Dirty water from a floor robot collects here under 8 kPa of suction. The tank lifts out upward to be emptied and rinsed. Datum: the rails it stands on, z 0; robot's centre, y rearward, mm.

- 10 litres; 2,000 a year.
- Passes a floor opening, x ±107, y -8.5 to 137, z 244 to 247. Above is a well, x ±135, y -17 to 147 at z 410, narrowing downward by 0.7°. Its front is notched for the outlet spout, 74 wide, as far as y -33.8. Two ribs on its rear wall, at x ±70, end 0.3 from the tank and hold it against the outlet's gasket.
- Inlet below: foam ring, 46 outside, 26 bore, at y 105, standing 1.8 proud.
- Air outlet: a gasket, opening 54 × 13, centred at y -25, z 386. It faces the tank and looks up at 30°.
- Inside: an oval riser, 56 × 20, over the inlet, and two 3 mm plates at x ±46 that prop front against rear. A float hood is welded to the front wall over the outlet; its ball, 36 across and 7 g, shuts with the water at about z 353.
- A lid seals on top at z 414.
- Finger wells: 336 wide in all, 76 long, below z 410.

The opening and the well give a stepped shape: 209 × 140.5 below, 264 × 158 above. The wider part is on top, so one core draws out through the mouth and a hand can reach in. I mould it in PP with 3 mm walls. It lets the level show through, and the riser and props can be welded in.

Capacity: about 6.65 litres below the step and 3.95 in the 104 mm above it, up to z 362. The riser and props take 0.53 of that, and the float's cage, its ball and the sockets on the floor 0.04, which leaves just over 10. The float must shut at that level. With a ball of 7 g it shuts at z 353 and about 9.7 litres, 0.3 short, so I ask the float's designer for one of 16 g, still 36 across. It floats 21.8 deep instead of 12.7, and so shuts 9 mm higher. The water then stands 17 below the air port, and the tank's shape needs no change. The model below is the tank alone, without the float and its ball.

The outlet spout's mouth looks down at 30 degrees. It meets its gasket only in the last of the downward travel, as the floor seal does, so neither is scraped.

Suction loads the lower rear wall with 0.008 × 203 × 255 = 414 N. Pairs of ribs on the floor, 3.2 apart, locate the two props that carry it. A socket 12 high takes the riser.

A rim 11 wide, wall included, carries the lid's seal. Two ears, 300 across and 64 long, are the handles. With 60 N each they see about 11 MPa.

The part in build123d (millimetres):

```python
"""Recovery tank. z is measured from the ground that the robot drives on: the rails under the tank are at z 202."""

import functools
import math
from build123d import *

X = Vector(1, 0, 0)
Y = Vector(0, 1, 0)
SIDES = (-1, 1)  # right, left
DRAFT = 0.7
HOSE_BORE = 24
SUCTION_Y = 105
BIN_Z, BIN_STEP, BIN_TOP, BIN_WALL = 202, 457, 616, 3
BIN_LOWER, BIN_UPPER = (104.5, -6, 134.5), (132, -14, 144)  # half width, front, rear
BIN_Y = sum(BIN_UPPER[1:]) / 2
BIN_FLANGE = 8
BIN_R = 18
BIN_EARS = (300, 64)
AIR_PORT, AIR_PORT_Z = (60, 14), 588
SPOUT_Y = -25
SPOUT_SLOPE = 30
BIN_RIBS_Z, BIN_RIB = (300, 385), (168, 8, 1.5)  # across the rear wall: length, width, height
PROPS_X, PROP_T = (-46, 46), 3
RISER = (56, 20)
RISER_WALL = 2


def lean(height, angle=DRAFT):
    return abs(height) * math.tan(math.radians(angle))


def polar(r, angle, centre=(0, 0)):
    return centre[0] + r * math.cos(math.radians(angle)), centre[1] + r * math.sin(math.radians(angle))


def about(middle, size):
    return middle - size / 2, middle + size / 2


def facing(at, way, x_dir=None):
    """The place at a point, with its z along way."""
    way = Vector(way)
    return Location(Plane(at, x_dir=x_dir or (Y if abs(way.X) > 0.9 else X), z_dir=way))


CUT = Mode.SUBTRACT


def rounded_wire(points):
    """A closed wire through (x, y) or (x, y, corner radius)."""
    corners = []
    for before, here, after in zip(points[-1:] + points[:-1], points, points[1:] + points[:1]):
        p, r = Vector(*here[:2]), here[2] if len(here) > 2 else 0
        a, b = ((Vector(*q[:2]) - p).normalized() for q in (before, after))
        half = math.radians(a.get_angle(b)) / 2
        corners.append([p + a * (r / math.tan(half)), p + (a + b).normalized() * (r / math.sin(half) - r), p + b * (r / math.tan(half))] if r else [p])
    edges = []
    for here, after in zip(corners, corners[1:] + corners[:1]):
        edges += [Edge.make_three_point_arc(*here)] if len(here) > 1 else []
        edges += [Edge.make_line(here[-1], after[0])] if (after[0] - here[-1]).length > 1e-6 else []
    return Wire(edges)


class Loft(BasePartObject):
    """A ruled solid through (z, points) sections."""

    def __init__(self, *sections, mode=Mode.ADD):
        super().__init__(Solid.make_loft([Pos(Z=z) * rounded_wire(points) for z, points in sections], ruled=True), mode=mode)


class Block(Loft):
    """A block between limits, with corner radius r; its draft narrows it toward the second z."""

    def __init__(self, xs, ys, zs, r=0, draft=0, mode=Mode.ADD):
        (x0, x1), (y0, y1) = sorted(xs), sorted(ys)
        ring = lambda e: [(x, y, r and max(r - e, 0.3)) for x, y in ((x0 + e, y0 + e), (x1 - e, y0 + e), (x1 - e, y1 - e), (x0 + e, y1 - e))]
        super().__init__((zs[0], ring(0)), (zs[1], ring(math.copysign(lean(zs[1] - zs[0], abs(draft)), draft))), mode=mode)


class Pad(Block):
    """A block about the origin; round-ended if no radius is given."""

    def __init__(self, size, zs, r=None, draft=0, out=0, mode=Mode.ADD):
        w, h = size[0] + 2 * out, size[1] + 2 * out
        super().__init__(about(0, w), about(0, h), zs, min(w, h) / 2 if r is None else r and r + out, draft, mode)


piece = functools.cache
SPOUT = facing((0, SPOUT_Y, AIR_PORT_Z), (0, *polar(1, 180 + SPOUT_SLOPE)))


def bin_body(inset=0):
    with BuildPart() as body:
        for (half, front, rear), zs in ((BIN_LOWER, (BIN_STEP + 2 * BIN_WALL, BIN_Z + inset)), (BIN_UPPER, (BIN_TOP + inset, BIN_STEP + inset))):
            Block(about(0, 2 * (half - inset)), (front + inset, rear - inset), zs, BIN_R - inset, DRAFT)
    return body.part


def air_port(reach=20):
    return facing((0, BIN_UPPER[1] + BIN_WALL + 1, AIR_PORT_Z), -Y) * Pad(AIR_PORT, (0, reach + BIN_WALL), 4, -DRAFT, mode=Mode.PRIVATE)


def spout():
    with BuildPart() as tube:
        with Locations(facing((0, BIN_UPPER[1] + 1.5, AIR_PORT_Z), -Y)):
            Pad(AIR_PORT, (0, 25), 4, DRAFT, BIN_WALL + 0.2)
        split(bisect_by=Plane(SPOUT), keep=Keep.BOTTOM)
    return tube.part


RISER_Z = BIN_Z + BIN_WALL


@piece
def make_recovery_tank():
    half, front, rear = BIN_UPPER
    with BuildPart() as tank:
        add(bin_body())
        Block(about(0, 2 * (half + BIN_FLANGE)), (front - BIN_FLANGE, rear + BIN_FLANGE), (BIN_TOP - BIN_WALL, BIN_TOP), BIN_R + BIN_FLANGE)
        with Locations((0, BIN_Y)):  # it is carried by these ears
            Pad(BIN_EARS, (BIN_TOP - BIN_WALL, BIN_TOP), 8)
        for z in BIN_RIBS_Z:
            with Locations(facing((0, BIN_LOWER[2] - lean(BIN_STEP + 2 * BIN_WALL - z), z), Y)):
                Pad(BIN_RIB[:2], (-0.5, BIN_RIB[2]), 0, 55)
        add(spout())
        add([bin_body(BIN_WALL), air_port()], mode=CUT)
        for x in PROPS_X:  # the props are welded between these ribs
            for side in SIDES:
                Block(about(x + side * (PROP_T / 2 + 1.1), 2), (20, 110), (RISER_Z, RISER_Z + 10), draft=DRAFT)
        with Locations((0, SUCTION_Y)):  # the riser is welded into this socket
            Pad(RISER, (RISER_Z, RISER_Z + 12), draft=DRAFT, out=2.2)
            Pad(RISER, (RISER_Z + 12, RISER_Z), draft=0.6, out=0.15, mode=CUT)
            Pad((HOSE_BORE + 2, RISER[1] - 2 * RISER_WALL), (BIN_Z, RISER_Z), mode=CUT)
    return tank.part


result = make_recovery_tank()
```
